This is the rear half of the case for a three-pole 40 A, 600 V circuit breaker, 100,000 a year. It measures 152.4 × 104.9 mm, with poles 35 mm apart. Positions are mm from the load end / from the panel.

- M4 panel screws between poles: 19.05 and 133.35.
- Cover: joint at 56.5, dipping to 51.2; screws between poles at 35.5 and 113; webs fill the crossbar's slots down to 33.2.
- Each pole, M3 screws from behind: load strap 24/20, magnet 49/10, line strap 117.5/10.
- Mechanism, 33 wide, middle pole: 88/10, 5.6 off centre.
- Crossbar, Ø10: 61/28. Trip bar, Ø4.6: 26.5/59. Both turn, and drop in from the front.
- Arc chutes, 24.4 × 24.8: at 113.8, standing on 10.
- Collars, 17 wide: 2.6 inside both ends, underside 17.5.
- Fibre baffles, 21 × 1.5: 19.5 inside both ends.
- Fibre sheet, 0.8 thick, glued in from behind over the M3 screws: seat at 1.7.

It contains a 65 kA arc at 480 V, withstands 2,200 V and sits beside 110 °C heaters.

One piece has to locate all three poles, insulate them from each other and withstand the arc. I compression mould it in BMC, a glass-filled polyester. A thermoplastic would creep under its screws beside heaters at 110 °C.

Each arc chamber is 26 mm wide at the joint, which leaves 35 − 26 = 9 mm of partition between poles. The mechanism needs a bay 34 mm wide, so the partitions thin to 5 mm there. Most walls have 0.5° of draft.

Tongues along the partitions rise past the joint to 61.3 mm from the panel. Hot gas then has no straight path from pole to pole through the joint. The bearings for crossbar and trip bar are round-ended slots, open to the front, so both shafts can be lowered in. Above the crossbar its slots leave a gap 28 mm high through each partition, which the cover's webs must fill to keep the arc's gas in its own pole.

The screws from behind sit in counterbores that leave 3.4 mm of BMC under each part. All of them are live, even the mechanism's two, because its steel link pin carries the middle pole's arm. The fibre sheet must therefore cover every head before the breaker goes on its panel. The panel screws pass through the partitions, clear of the poles, in holes 4.6 mm wide at their narrowest.

CAD program (build123d, mm):

```python
"""Base."""

from functools import cache
from math import radians, sin
from build123d import *

HEIGHT = 152.4
WIDTH = 104.9
PITCH = 35
POLES, PARTITIONS, SIDES = (-PITCH, 0, PITCH), (-PITCH / 2, PITCH / 2), (-1, 1)
DRAFT, WALL = 0.5, 4.5
BACK = 1.2
JOINT, JOINT_MID, JOINT_LOW = 56.5, 54.2, 51.2
JOINT_LINE = [(43.6, JOINT), (48.8, JOINT_LOW), (70.8, JOINT_LOW), (71, JOINT_MID), (123, JOINT_MID), (125.7, JOINT)]
WELL_W, THROAT_W, WELL_DEPTH = 27, 18.8, 17  # terminal wells
LUG_SEAT_X, LUG_SEAT = 4, (13, 31)  # ledge and cheeks that hold each collar
MOUNTS, MOUNT_D = (19.05, 133.35), 5  # M4 or No. 8 panel screws on 35 x 114.3
GROOVE_W = 7.6
GROOVE_DEPTH = 2.7
LEAD_SLOTS, LEAD_W, LEAD_END, LEAD_DEPTH = (53, 66), 3.2, 30.8, 2.8
TROUGH_X, TROUGH_W, TROUGH_TOP = 76.8, 5.4, 7.5
RECESS_START, RECESS_TOP, RECESS_DEPTH = 48.8, 4.3, 3
PADS, PAD_W = ((7, 19.5), (29.4, 36), (37.4, 42.8), (124.5, 137), (142.5, 152)), 4
FLOOR, SHELF, SUMP, SUMP_FLOOR = 10, 20, (54.7, 73.2), 7  # the crossbar's carriers dip into the sumps
CHAMBER, CHAMBER_W, NECK_W = (22.6, 95.3), 26, 19
BAY, BAY_W, SKIRT_ROOM = (40.3, CHAMBER[1]), 34, 106  # room for the mechanism and the handle
ARC_WALL, ARM_SLOT = 2.2, 5.5  # walls between the arc and the mechanism
WINDOW_W = 16
BAFFLE_X = 19.5
BAFFLE_W = 21
BAFFLE_T = 1.5
LAP_TOP = 61.3
LAP_W = 2
LAP_END = 14.6
COVER_SCREWS = [(x, y) for x in (35.5, 113) for y in PARTITIONS]
SCREW_GRIP = 3.4
SHEET_SEAT = 1.7
STRAP_T = 2.5
STRAP_R = 2
TERMINAL_X = 9.6
COLLAR_L = 14
COLLAR_W = 17
COLLAR_FLOOR = 2.5
TONGUE_X = TERMINAL_X - COLLAR_L / 2
LOOP_X = 98.2
LOOP_TOP = 21.5
POST_X, POST_D, LINE_SCREW_X, LOAD_SCREW_X = 110.2, 4.4, 117.5, 24
CHUTE_X = 113.8
CHUTE_L = 24.4
BAR_AT = Vector(61, 28)
PLAY = 0.1
FRAME_Y = 12.7
FOOT_SCREW = (88, 5.6)
BAR_D = 10
BLOCK_W = 21.6
TRIP_AT = Vector(26.5, 59)
JOURNAL_D = 4.6
BIMETAL_X = 34.3
BIMETAL_T = 1.2
HEATER_X = BIMETAL_X + BIMETAL_T
HEATER_T = 2
HEATER_R = 2
CORE_T = 2.5
CORE_STEM = 10
CORE_FOOT = 12.5
CORE_SCREW = 8.25
CORE_X = HEATER_X + HEATER_T + HEATER_R + CORE_T / 2
ON_FLOOR, HANGING = (Align.CENTER, Align.CENTER, Align.MIN), (Align.CENTER, Align.CENTER, Align.MAX)


def outline(corners):
    """A face from (x, y) or (x, y, radius) corners."""
    anticlockwise = sum(a[0] * b[1] - a[1] * b[0] for a, b in zip(corners, corners[1:] + corners[:1])) > 0
    with BuildSketch() as face:
        Polygon(*[c[:2] for c in (corners if anticlockwise else corners[::-1])], align=None)
        for x, y, radius in [c for c in corners if len(c) == 3]:
            fillet(face.vertices().sort_by_distance((x, y, 0))[0], radius)
    return face.face()


def both_sides(half):
    return half + [(x, -y, *r) for x, y, *r in reversed(half)]


def both_ends(half):
    return half + [(HEIGHT - x, y, *r) for x, y, *r in reversed(half)]


def oblong(x0, x1, width, y=0, *radius):
    return [(x, y + side * width / 2, *radius) for x, side in ((x0, -1), (x1, -1), (x1, 1), (x0, 1))]


def drafted(corners, z0, z1, mode=Mode.ADD, draft=DRAFT):
    """Extrudes a plan from z0 to z1; it narrows on the way."""
    prism = extrude(outline(corners), abs(z1 - z0), taper=draft, mode=Mode.PRIVATE)
    add(Pos(0, 0, z0) * (prism if z1 > z0 else prism.mirror(Plane.XY)), mode=mode)


def across(corners, width, y=0, mode=Mode.ADD):
    """Extrudes a side view (x, z) to a width centred on y."""
    return extrude(Plane.XZ.offset(-y - width / 2) * outline(corners), width, mode=mode)


def case_block(joint, face):
    """The block from the joint to the front or rear face, with two grooves in each side."""
    drafted(oblong(0, HEIGHT, WIDTH, 0, 3), joint, face)
    with Locations(*[(x, side * WIDTH / 2) for x in MOUNTS for side in SIDES]):
        drafted(oblong(-GROOVE_W / 2, GROOVE_W / 2, 2 * GROOVE_DEPTH, 0, 1.2), face, joint, Mode.SUBTRACT)


WELL = both_sides([(-2, WELL_W / 2), (7, WELL_W / 2, 2), (11, THROAT_W / 2, 2), (WELL_DEPTH, THROAT_W / 2)])
WINDOW = oblong(BAFFLE_X - 4, BAFFLE_X + 4, WINDOW_W)
BAFFLE_SLOT = oblong(BAFFLE_X - BAFFLE_T / 2 - 0.4, BAFFLE_X + BAFFLE_T / 2 + 0.4, BAFFLE_W + 1)


def at_terminals(plan, z0, z1, mode=Mode.ADD, ends=(0, HEIGHT)):
    """Repeats a drafted plan of the middle load terminal on each pole at these ends."""
    with Locations(*[Location((end, y), 180 if end else 0) for end in ends for y in POLES]):
        drafted(plan, z0, z1, mode)


def laps(play, top):
    """Tongues along both partitions, full width round the screws, and along the outer walls beside the arcs."""
    near, far, wall = CHAMBER_W / 2 + PLAY - play, PITCH - CHAMBER_W / 2 - PLAY + play, PITCH + CHAMBER_W / 2 + PLAY
    start, bay_start, bay_end, thin = LAP_END - play, BAY[0] - PLAY + play, SKIRT_ROOM + ARC_WALL - play, LAP_W + 2 * play
    plan = [(start, far), (start, near), (bay_start, near), (bay_start, far - thin), (bay_end, far - thin), (bay_end, near),
            (HEIGHT - start, near), (HEIGHT - start, far)]
    for side in SIDES:
        drafted([(x, side * y) for x, y in plan], JOINT_LOW, top)
        drafted(oblong(LOOP_X - play, CHUTE_X + CHUTE_L / 2 + play, thin, side * (wall + LAP_W / 2)), JOINT_LOW, top)


BASE_SCREWS = [  # x, y and the level of what each holds
    *[(LINE_SCREW_X, y, FLOOR) for y in POLES], *[(LOAD_SCREW_X, y, SHELF) for y in POLES],
    *[(FOOT_SCREW[0], s * FOOT_SCREW[1], FLOOR) for s in SIDES], *[(CORE_X + CORE_SCREW, y, FLOOR) for y in POLES]]


def round_slot(x, z, width, top=JOINT):
    """Side view of a slot that opens toward the front and ends round at z."""
    r, flare = width / 2, width / 2 + (top - z) * sin(radians(DRAFT + 0.1))
    return [(x - flare, top), (x - r, z, r - 0.05), (x + r, z, r - 0.05), (x + flare, top)]


def pole_room():
    """The room in the base for one pole."""
    with BuildPart() as room:
        drafted(oblong(*CHAMBER, CHAMBER_W, 0, 1.5), JOINT, FLOOR)
        drafted(oblong(BAFFLE_X, BIMETAL_X - STRAP_T - STRAP_R, PITCH), FLOOR, SHELF, Mode.SUBTRACT, 1)  # load strap shelf
        drafted(oblong(*SUMP, BLOCK_W + 1.4, 0, 1), FLOOR, SUMP_FLOOR, draft=1)
        drafted(oblong(CHAMBER[1] - 1, CHUTE_X, ARM_SLOT), JOINT, SHELF)
        drafted(oblong(CHAMBER[1] + ARC_WALL, HEIGHT - CHAMBER[0], NECK_W, 0, 1), JOINT, FLOOR)
        drafted(oblong(CHUTE_X - CHUTE_L / 2 - 0.55, CHUTE_X + CHUTE_L / 2 + 0.55, CHAMBER_W, 0, 0.8), JOINT, FLOOR)
        with Locations((POST_X, 0, FLOOR)):  # anvil under the fixed contact
            Cone(POST_D / 2, POST_D / 2 - 0.2, LOOP_TOP - STRAP_T - FLOOR, align=ON_FLOOR, mode=Mode.SUBTRACT)
        for side in SIDES:  # ribs that keep the magnet core square
            drafted(oblong(CORE_X, CORE_X + CORE_FOOT, 2.5, side * (CORE_STEM / 2 + 1.45)), FLOOR, FLOOR + CORE_T - 0.5, Mode.SUBTRACT, 1)
    return room.part


@cache
def base_hollow():
    with BuildPart() as hollow:
        for x in LEAD_SLOTS:  # knock-outs for accessory leads
            across(round_slot(x, LEAD_END, LEAD_W), WIDTH + 2 * WALL)
        drafted(oblong(0, HEIGHT, WIDTH - 2 * LEAD_DEPTH), LEAD_END - 1, JOINT, Mode.SUBTRACT)
        at_terminals(WELL, JOINT, SHEET_SEAT)
        at_terminals(oblong(LUG_SEAT_X, BAFFLE_X, WELL_W + 2), 0, LUG_SEAT[1], Mode.SUBTRACT)
        at_terminals(oblong(0, TONGUE_X + COLLAR_L + 0.25, COLLAR_W + 0.45), LUG_SEAT[1], SHELF - COLLAR_FLOOR - PLAY)
        with Locations(*[(0, y) for y in POLES]):
            add(pole_room())
        at_terminals(WINDOW, JOINT, SHELF)
        at_terminals(BAFFLE_SLOT, JOINT, SHELF + STRAP_T)
        drafted(oblong(*BAY, BAY_W, 0, 1), JOINT, FLOOR)
        for side in SIDES:  # ledges under the frame's heels
            drafted(oblong(BAY[0] - 1, BAR_AT.X - BAR_D / 2, 7, side * (FRAME_Y + 2.8)), FLOOR, SHELF, Mode.SUBTRACT)
        across(round_slot(BAR_AT.X, BAR_AT.Y - BAR_D / 2 - PLAY, BAR_D + 0.3, LAP_TOP), 2 * PITCH)
        across(round_slot(TRIP_AT.X, TRIP_AT.Y - JOURNAL_D / 2 - PLAY, JOURNAL_D + 2 * PLAY, LAP_TOP), 2 * PITCH)
        with Locations(*[(x, y, LAP_TOP) for x, y in COVER_SCREWS]):
            Cone(1.35, 1.5, 16, align=HANGING)
    return hollow.part


with BuildPart() as base:
    case_block(JOINT, 0)
    pads = [c for a, b in reversed(PADS) for c in ((b, BACK), (b - 1, 0), (a + 1, 0), (a, BACK))]
    across([(0, JOINT), *JOINT_LINE, (HEIGHT, JOINT), (HEIGHT, BACK), *pads, (0, BACK)], WIDTH + 2, mode=Mode.INTERSECT)
    drafted(oblong(-1, HEIGHT + 1, WIDTH - 2 * PAD_W - 2), 0, SHEET_SEAT, Mode.SUBTRACT, 10)
    at_terminals(WELL, 0, SHEET_SEAT, Mode.SUBTRACT)
    fins = both_ends([(-1, -1), (-1, FLOOR), (0, FLOOR), (0, BACK - 0.2, 4)])
    across(fins, 2 * PITCH, mode=Mode.SUBTRACT)  # rounds the partitions' ends
    with BuildSketch(Plane.XZ):  # trough for accessory leads
        with Locations((TROUGH_X, 0)):
            Ellipse(TROUGH_W / 2, TROUGH_TOP)
    extrude(amount=WIDTH, both=True, mode=Mode.SUBTRACT)
    for side in SIDES:
        drafted(oblong(RECESS_START, TROUGH_X, 2 * RECESS_DEPTH, side * WIDTH / 2), 0, RECESS_TOP, Mode.SUBTRACT, 1)
    laps(0, LAP_TOP)
    add(base_hollow(), mode=Mode.SUBTRACT)
    at_terminals(oblong(0, WELL_DEPTH - 1, COLLAR_W, 0, 2), 0, LUG_SEAT[0], Mode.SUBTRACT)
    at_terminals(oblong(-5, TERMINAL_X + 5, 10, 0, 4), LUG_SEAT[0], SHELF, Mode.SUBTRACT)  # for the collar's screw
    with Locations(*[(x, y) for x in MOUNTS for y in PARTITIONS]):
        Cone(4, 4.3, SHEET_SEAT, align=ON_FLOOR)
        Cone(MOUNT_D / 2 + 0.3, MOUNT_D / 2 - 0.2, JOINT, align=ON_FLOOR, mode=Mode.SUBTRACT)
        with Locations((0, 0, JOINT)):
            Cone(MOUNT_D / 2 - 0.2, MOUNT_D / 2 - 0.1, LAP_TOP - JOINT, align=ON_FLOOR, mode=Mode.SUBTRACT)
    for z in (FLOOR, SHELF):
        with Locations(*[(x, y) for x, y, level in BASE_SCREWS if level == z]):
            Cone(3.85, 3.65, z - SCREW_GRIP, align=ON_FLOOR, mode=Mode.SUBTRACT)
            Cylinder(1.7, z, align=ON_FLOOR, mode=Mode.SUBTRACT)

result = base.part
```
